- A handle stands on the screwed rear cap of a hydraulic cylinder. This piece fixes the cap at whatever angle puts the handle upright.
- Tube: M68 × 1.5 outside, full thread from 15.5 to 38 mm from its rear end, then a relief up to a 75 mm shoulder at 41 mm.
- Cap: 82 mm outside. Its front face lies 30.5 mm from the tube's end when screwed home, and up to 1.5 mm nearer to that end once turned back.
- Turning load: 300 N on the handle, 157 mm from the tube's axis, so 47 N m.
- Oil pressure pushes the cap rearwards, away from this piece.
- Tightened with a hook spanner, 6 mm nose, by hand.
- Wet, washed daily; 150 a year.

The cap has to stop at any angle within a turn, so a shoulder can't fix it. A ring jammed against its front face can. Oil pressure pushes the cap the same way as the ring does, so it tightens the cap's thread and doesn't free it.

It is turned from 304 like the tube it sits on, with an M68 × 1.5 thread right through. The gap between shoulder and cap is at least 10.5 mm, and a 10 mm ring leaves 0.5 mm to screw it back before the cap is set. At least 7.5 mm of its thread bears on full thread.

The outside is 82 mm, flush with the cap, and the corners are chamfered so that no sharp edge faces the operator. Two opposite blind holes, 6 mm wide and 3 mm deep, take the spanner; one of them can be reached at most angles.

CAD program (FreeCAD, mm):

```python
"""Lock ring. z runs rearwards, from the face towards the tube's shoulder (z = 0) to the face that bears on the cap."""

import FreeCAD as App
import Part
from FreeCAD import Vector

CAP_D = 82
LOCK_L = 10
BARREL_THREAD = 68
HOOK_HOLE = (6, 3)
LOCK_RING = [(CAP_D - 3, 0), (CAP_D, 1.5), (CAP_D, LOCK_L - 1), (CAP_D - 2, LOCK_L)]

profile = [Vector(d / 2, 0, z) for d, z in [*LOCK_RING, (BARREL_THREAD, LOCK_L), (BARREL_THREAD, 0)]]
ring = Part.Face(Part.makePolygon([*profile, profile[0]])).revolve(Vector(0, 0, 0), Vector(0, 0, 1), 360)

# Blind hook holes on opposite sides, drawn from their floors out past the rim
hook_holes = Part.makeCylinder(
    HOOK_HOLE[0] / 2,
    2 * HOOK_HOLE[1],
    Vector(CAP_D / 2 - HOOK_HOLE[1], 0, LOCK_L / 2),
    Vector(1, 0, 0),
)
ring = ring.cut(hook_holes).cut(hook_holes.mirror(Vector(0, 0, 0), Vector(1, 0, 0)))

result = ring
Part.show(result)
```
